This ethanol-wiped shell carries a bench-top tube bath's other units, 11 N in all; 3,000 are needed yearly. From the tube block's centre at table level (x right, y back, z up, mm) it takes a 79.3×54.8 collar, its flange screwed at (±44, ±35, 94.5) under a seal pressed to 2 mm; an 85×62 lid shutting at z 108.5 and turning 105° on 3 mm pins at y 36, z 112; a main board at (±42.5, −82.5, 42.5); a 1 mm base at z 15, screwed at (±40, −91.5) and rearward at x ±17, z 23; and air leaving sideways at z 35–63. The readable front holds an 80×55 key film, a 71×19 pane and display 10 above its centre (screws 75.2×31 apart) and a key board (screws x −19/18, y −11/−22.5); the rear, at z 30, takes a 12 mm socket, 19.2×13 switch and 13.8×5.6 USB unit.

One moulding has to place a lid, a panel, boards and sockets, so the shell is injection moulded in PC-ABS, 2.5 mm thick and open below, with 1.2° of draft. The front slopes at 52° to face a user at the bench. The overlay and the pane lie in shallow seats there.

The top carries a step up to z 108.5, on which the lid shuts, and a hollow hinge post behind it with blind holes for the pins. Two ribs stop the open lid at 105°.

Screw bosses for collar, board and base are cored over nearly their whole length. Bosses behind the slope are filled up to the wall above them so that the core can draw; their 1.6 mm pilots are drilled afterwards. Nine slots on each side let the air out, and each side needs a slide. A third slide forms the rear holes. The wall is thinned to 2 mm round the rocker switch for its snap wedges.

CAD program (CadQuery, mm):

```python
"""Housing."""

import math
import cadquery as cq

HALF_W, FRONT, BACK, RIM_Z, TOP_Z = 55, -100, 60.5, 14, 104
NOSE, TAIL, WAIST = 47, 52.5, (-40, 25)  # half widths at the ends; the sides are straight along the waist
WALL, DRAFT, CORNER_R, EDGE_R = 2.5, 1.2, 6, 2.5
CORE_DRAFT = 0.5  # bosses, ribs and pockets
CREASE_Z, SLOPE = 53, 52
STEP_W, STEP_D, STEP_Z = 85, 62, 108.5  # the lower step, on which the lid shuts
VENTS, VENT_PITCH, VENT_W, VENT_H, VENT_Y, VENT_Z = 9, 5.8, 3, 25.5, 6.5, 53
BOSS_D, PILOT, SMALL_BOSS_D, SMALL_PILOT, PILOT_DEPTH, RIB = 6, 2.3, 4.4, 1.6, 5, 1.2
INSERT_BOSS_D, INSERT_D = 7, 4  # M3 heat-set inserts
PORT_Z, JACK_X, ROCKER_X, USB_X = 30, 0, -35, 35  # on the rear wall, seen from behind
JACK_HOLE, ROCKER_HOLE, USB_HOLE = (12.2, 11.2), (19.2, 13), (13.8, 5.6)
ROCKER_RIM, ROCKER_WALL = (21, 15), 2  # the switch's wedges take a wall of 2.5 at most
FILM_W, FILM_H, FILM_R, FILM_T = 80, 55, 4, 0.254  # 10 mil film, the thinnest that can be formed
WINDOW_Y = 10.5
KEY_PITCH, KEY_Y, ARROW_Y, KEY_D, START_D, KEY_RISE = 19, -14.5, 6.5, 9.5, 13, 0.5
KEYS = [(-1.5 * KEY_PITCH, KEY_Y, KEY_D), (-KEY_PITCH / 2, KEY_Y + ARROW_Y, KEY_D), (-KEY_PITCH / 2, KEY_Y - ARROW_Y, KEY_D),
        (KEY_PITCH / 2, KEY_Y, KEY_D), (1.5 * KEY_PITCH, KEY_Y, START_D)]
LCD_H = 36
LCD_HOLES = (75, 31)
BEZEL_W = 71.3
BEZEL_H = 24.3
BEZEL_T = 7.6
PANE_W, PANE_H, PANE_T, LEDGE = 71, 19, 1, 2.5  # the pane is bonded to a ledge of the housing
PCB_T = 1.6
TACT_H = 7
LCD_Y, BEZEL_GAP, KEY_GAP = WINDOW_Y - 0.5, 0.3, 0.05
LCD_Z = -WALL - BEZEL_GAP - BEZEL_T  # front of the module's board
KEY_BOARD_Z = KEY_RISE - FILM_T - KEY_GAP - TACT_H - PCB_T  # back of the key board
KEY_SCREWS = [(x, KEY_Y + y) for x in (-KEY_PITCH, KEY_PITCH - 1) for y in (3.5, -8)]
SEAL_GAP = 2
COLLAR_W = 79
COLLAR_D = 54.5
COLLAR_R = 2
FLANGE_Z = 92
FLANGE_T = 2.5
EAR_X = 44
COLLAR_SCREWS = [(x, y) for x in (-EAR_X, EAR_X) for y in (-35, 35)]
SEAL_Z = FLANGE_Z + FLANGE_T
LID_R = 3
LID_DRAFT = 1
OPEN = 105
LUG_W = 66
LUG_H = 29.5
LUG_FOOT = 9
LUG_HEAD = 4
CHEEK = 2.5
HINGE_Y = 36
HINGE_Z = 112
PIN_D = 3
PIN_L = 8
POST_W, POST_R, POST_END, STOP_X, STOP_Y = LUG_W - 2 * CHEEK - 0.8, 4.5, 6.8, 20, HINGE_Y + 13.5
BASE_Z = 15
BASE_T = 1
BASE_INSET = 1.6
TAB_X = 17
TAB_L = 12
BEND_R = 1
BASE_SCREWS = [(-40, -91.5), (40, -91.5)]
BOARD_Z = 42.5
BOARD_BOSSES = [(-42.5, -82.5), (42.5, -82.5)]


def tan(degrees):
    return math.tan(math.radians(degrees))


def lean(z):
    """How far the housing's walls have leaned in at a height."""
    return (z - RIM_Z) * tan(DRAFT)


SLOPE_L = (TOP_Z - CREASE_Z) / math.sin(math.radians(SLOPE))
PANEL = cq.Plane(cq.Location((0, FRONT + lean(CREASE_Z), CREASE_Z), (1, 0, 0), SLOPE) * cq.Location((0, SLOPE_L / 2, 0)))
REAR = cq.Plane(cq.Location((0, BACK - lean(PORT_Z), PORT_Z), (0, 0, 1), 180) * cq.Location((0, 0, 0), (1, 0, 0), 90 - DRAFT))
LID = cq.Location((0, HINGE_Y, HINGE_Z), (1, 0, 0), -OPEN) * cq.Location((0, -HINGE_Y, STEP_Z - HINGE_Z))
LUG_BACK = cq.Plane((0, STEP_D / 2 + LUG_FOOT, 0), (1, 0, 0), (0, LUG_H, LUG_FOOT - LUG_HEAD))
LCD_SCREWS = [(x * (LCD_HOLES[0] / 2 + 0.1), LCD_Y + y * LCD_HOLES[1] / 2) for y in (1, -1) for x in (-1, 1)]
PANEL_BOSSES = ((LCD_SCREWS, LCD_Z), (KEY_SCREWS, KEY_BOARD_Z + PCB_T))
TAB_Z = (BASE_T + BEND_R) * (1 + math.sin(math.radians(DRAFT))) + TAB_L / 2 * math.cos(math.radians(DRAFT))  # on the base plate


def rounded(width, depth, radius):
    """A rectangle with rounded corners."""
    return cq.Sketch().rect(width, depth).vertices().fillet(radius)


def flared(base, width, depth, radius, height, taper):
    """A rounded block whose walls lean in by the taper, or out if it is negative."""
    inset = abs(height) * tan(taper)
    end = rounded(width - 2 * inset, depth - 2 * inset, radius - inset).moved(cq.Location((0, 0, height)))
    return base.placeSketch(rounded(width, depth, radius), end).loft()


def plan(inset):
    """The housing's outline at its lower rim."""
    edges = [
        cq.Edge.makeLine(cq.Vector(-NOSE, FRONT, 0), cq.Vector(NOSE, FRONT, 0)),
        cq.Edge.makeLine(cq.Vector(-TAIL, BACK, 0), cq.Vector(TAIL, BACK, 0)),
    ]
    for side in (1, -1):
        front, back = [cq.Vector(side * HALF_W, y, 0) for y in WAIST]
        edges += [
            cq.Edge.makeLine(front, back),
            cq.Edge.makeTangentArc(front, cq.Vector(0, -1, 0), cq.Vector(side * NOSE, FRONT, 0)),
            cq.Edge.makeTangentArc(back, cq.Vector(0, 1, 0), cq.Vector(side * TAIL, BACK, 0)),
        ]
    outline = cq.Workplane(obj=cq.Wire.assembleEdges(edges))
    wire = outline.val().fillet2D(CORNER_R, outline.vertices("<Y or >Y").vals())
    if inset:
        wire = wire.offset2D(-inset)[0]
    return cq.Sketch().face(wire)


def hull(inset, edge_r=0):
    """The housing's solid form, less an inset all round."""
    form = (
        cq.Workplane(origin=(0, 0, RIM_Z))
        .placeSketch(plan(inset))
        .extrude(TOP_Z - RIM_Z - inset, taper=DRAFT)
        .cut(cq.Workplane(PANEL).workplane(offset=-inset).rect(200, 200).extrude(100))
    )
    if edge_r:
        form = form.faces().filter(lambda face: face.normalAt().z > 0.5).edges().fillet(edge_r)
    return form


def boss_holes():
    """Cored up to the wall."""
    holes = cq.Workplane()
    for places, z, d, depth in ((BASE_SCREWS, BASE_Z + BASE_T, INSERT_D, 40), (BOARD_BOSSES, BOARD_Z, PILOT + 0.1, 25), (COLLAR_SCREWS, SEAL_Z, PILOT + 0.1, 7.8)):
        holes = holes.union(cq.Workplane(origin=(0, 0, z)).pushPoints(places).circle(d / 2).extrude(depth, taper=CORE_DRAFT))
    return holes


def housing_room():
    """All that is hollow in the housing: the shell, the base's rebate, the collar's opening and the hinge post."""
    ceiling = TOP_Z - WALL
    # the rib that presses on the collar's seal
    rib = flared(cq.Workplane(origin=(0, 0, ceiling)), STEP_W - 0.4, STEP_D - 0.8, COLLAR_R + 2.5, SEAL_Z + SEAL_GAP - ceiling, CORE_DRAFT)
    collar = (
        cq.Workplane(origin=(0, 0, SEAL_Z))
        .placeSketch(rounded(COLLAR_W + 0.9, COLLAR_D + 0.9, COLLAR_R + 0.45))
        .extrude(STEP_Z - SEAL_Z, taper=CORE_DRAFT)
    )
    rebate = (
        cq.Workplane(origin=(0, 0, RIM_Z))
        .placeSketch(plan(BASE_INSET - 0.4))
        .extrude(BASE_Z + BASE_T - RIM_Z, taper=DRAFT)
    )
    knuckle = (
        cq.Workplane(origin=(0, HINGE_Y, ceiling))
        .rect(POST_W - 2 * POST_END, 2 * POST_R - 3.6)
        .extrude(HINGE_Z + 1.8 - ceiling, taper=LID_DRAFT)
    )
    foot = (
        cq.Workplane(origin=(0, (STEP_D / 2 + HINGE_Y + 2) / 2, ceiling))
        .rect(POST_W - 2 * WALL, HINGE_Y + 2 - STEP_D / 2)
        .extrude(STEP_Z - TOP_Z, taper=LID_DRAFT)
    )
    return hull(WALL, 0.6).union(boss_holes()).cut(rib).union(collar).union(rebate).union(knuckle).union(foot)


def side_holes():
    """Vent slots and the pin's blind hole, on both sides."""
    vents = (
        cq.Workplane("YZ", origin=(HALF_W + 3, VENT_Y, VENT_Z))
        .rarray(VENT_PITCH, 1, VENTS, 1)
        .slot2D(VENT_H + 0.2, VENT_W + 0.2, 90)
        .extrude(-WALL - 5, taper=1.5)
    )
    pin = (
        cq.Workplane("YZ", origin=(POST_W / 2 + 1, HINGE_Y, HINGE_Z))
        .circle(PIN_D / 2 - 0.015)
        .extrude(LUG_W / 2 - PIN_L - POST_W / 2 - 1)
    )
    return vents.union(pin).mirror("YZ", union=True)


def rear_holes():
    """Cut-outs for the power socket, the rocker switch, the USB socket and the base's screws."""
    depth = WALL + 4.5
    jack = (
        cq.Workplane("XZ", origin=(-JACK_X, BACK + 3, PORT_Z))
        .circle(JACK_HOLE[0] / 2)
        .extrude(depth)
        .intersect(cq.Workplane("XZ", origin=(-JACK_X, BACK + 3, PORT_Z)).rect(2 * JACK_HOLE[0], JACK_HOLE[1]).extrude(depth))
    )
    others = (
        cq.Workplane("XZ", origin=(0, BACK + 3, 0))
        .moveTo(-ROCKER_X, PORT_Z)
        .rect(*ROCKER_HOLE)
        .moveTo(-USB_X, PORT_Z)
        .rect(*USB_HOLE)
        .pushPoints([(-TAB_X, BASE_Z + TAB_Z), (TAB_X, BASE_Z + TAB_Z)])
        .circle(1.8)
        .extrude(depth)
    )
    rocker = cq.Workplane(REAR).workplane(offset=ROCKER_WALL - WALL).center(ROCKER_X, 0)
    rim = flared(rocker, ROCKER_RIM[0] + 1, ROCKER_RIM[1] + 1, 1.5, 4.5, -3)
    return jack.union(others).union(rim)


def panel_holes():
    """The display's and the keys' openings under the overlay."""
    holes = (
        cq.Workplane(PANEL)
        .workplane(offset=-WALL)
        .center(0, LCD_Y)
        .rect(PANE_W - 2 * LEDGE, PANE_H - 2 * LEDGE)
        .extrude(WALL - FILM_T - PANE_T)
    )
    for x, y, d in KEYS:
        holes = holes.union(
            cq.Workplane(PANEL)
            .workplane(offset=-WALL)
            .center(x, y)
            .placeSketch(rounded(d - 1.5, d - 1.5, 2))
            .extrude(WALL - FILM_T)
        )
    return holes


def ribbed(d, grow=0):
    """The section of a round boss with a rib towards the side wall."""
    r, y = d / 2 + grow, RIB / 2 + grow
    x = math.sqrt(r**2 - y**2)
    return (
        cq.Workplane()
        .moveTo(12 + grow, -y)
        .lineTo(12 + grow, y)
        .lineTo(x, y)
        .threePointArc((-r, 0), (x, -y))
        .close()
        .val()
    )


def bosses():
    """Screw bosses. Those behind the panel are filled up to the wall above them, so that the core draws."""
    posts = cq.Workplane()
    for places, z in PANEL_BOSSES:
        fill = (-z - WALL / 2) * tan(SLOPE + 2)
        for x, y in places:
            posts = posts.union(
                cq.Workplane(PANEL)
                .workplane(offset=z)
                .center(x, y + 0.2)
                .slot2D(0.4 + SMALL_BOSS_D, SMALL_BOSS_D, 90)
                .workplane(offset=-WALL / 2 - z)
                .center(0, fill / 2 - 0.2)
                .slot2D(fill + SMALL_BOSS_D + 0.1, SMALL_BOSS_D + 0.1, 90)
                .loft(ruled=True)
            )
        if places is LCD_SCREWS:  # flats on the lower two, beside the display's frame
            grow = LCD_H * tan(CORE_DRAFT)
            posts = posts.cut(
                cq.Workplane(origin=PANEL.origin.toTuple())
                .workplane(offset=LCD_Y)
                .rect(BEZEL_W, BEZEL_H)
                .workplane(offset=-LCD_H)
                .rect(BEZEL_W + 2 * grow, BEZEL_H + 2 * grow)
                .loft()
            )
    for places, z, d in ((BASE_SCREWS, BASE_Z + BASE_T, INSERT_BOSS_D), (BOARD_BOSSES, BOARD_Z, BOSS_D), (COLLAR_SCREWS, SEAL_Z, BOSS_D)):
        height = TOP_Z - z
        top = ribbed(d, height * tan(CORE_DRAFT)).moved(cq.Location((0, 0, height)))
        boss = cq.Solid.makeLoft([ribbed(d), top])
        for x, y in places:
            posts = posts.union(cq.Workplane(obj=boss.moved(cq.Location((x, y, z), (0, 0, 1), 180 if x < 0 else 0))))
    return posts.cut(boss_holes()).intersect(hull(WALL / 2))


def hinge_post():
    """The knuckle behind the step, with two ribs on which the open lid rests."""
    stops = (
        cq.Workplane(origin=(0, 0, TOP_Z))
        .pushPoints([(-STOP_X, STOP_Y), (STOP_X, STOP_Y)])
        .placeSketch(rounded(2.2, 12, 1))
        .extrude(8, taper=LID_DRAFT)
        .cut(cq.Workplane(cq.Plane(LID * LUG_BACK.location)).rect(100, 100).extrude(-20))
    )
    arc_y, arc_z = POST_R * math.cos(math.radians(1)), HINGE_Z + POST_R * math.sin(math.radians(1))
    knuckle = (
        cq.Workplane("YZ")
        .moveTo(HINGE_Y + arc_y, arc_z)
        .threePointArc((HINGE_Y, HINGE_Z + POST_R), (HINGE_Y - arc_y, arc_z))
        .lineTo(HINGE_Y - POST_R - 0.1, STEP_Z)
        .lineTo(STEP_D / 2 - 1, STEP_Z)
        .lineTo(STEP_D / 2 - 1, TOP_Z)
        .lineTo(HINGE_Y + POST_R + 0.2, TOP_Z)
        .close()
        .extrude(POST_W, both=True)
    )
    foot = cq.Workplane(origin=(0, HINGE_Y, TOP_Z)).rect(POST_W + 0.1, 50).extrude(15, taper=CORE_DRAFT)
    grow = 12 * tan(CORE_DRAFT)
    wires = (  # way in for the lid's wires
        cq.Workplane(origin=(0, HINGE_Y + 2.6, STEP_Z - 1))
        .rect(6, 10)
        .workplane(offset=12)
        .rect(6 + 2 * grow, 10 + 2 * grow)
        .loft()
    )
    return knuckle.intersect(foot).cut(wires).union(stops)


drilled = True

step = (
    cq.Workplane(origin=(0, 0, TOP_Z))
    .placeSketch(rounded(STEP_W + 0.2, STEP_D + 0.2, LID_R))
    .extrude(STEP_Z - TOP_Z, taper=DRAFT)
)
housing = hull(0, EDGE_R).union(step).edges(">Z").fillet(0.6)
housing = housing.union(hinge_post()).cut(housing_room()).union(bosses())

# seat of the overlay
housing = housing.cut(flared(cq.Workplane(PANEL), FILM_W + 1.2, FILM_H + 1.2, FILM_R + 0.6, -FILM_T, SLOPE + 3))
# seat of the pane
pane = cq.Workplane(PANEL).workplane(offset=-FILM_T - PANE_T).center(0, LCD_Y)
housing = housing.cut(flared(pane, PANE_W + 0.2, PANE_H + 0.2, 1, PANE_T, -SLOPE - 3))

housing = housing.cut(panel_holes().add(side_holes()).add(rear_holes()))
if drilled:  # blind pilots in the panel's bosses
    for places, z in PANEL_BOSSES:
        housing = housing.cut(
            cq.Workplane(PANEL).workplane(offset=z).pushPoints(places).circle(SMALL_PILOT / 2).extrude(PILOT_DEPTH)
        )

result = housing
```
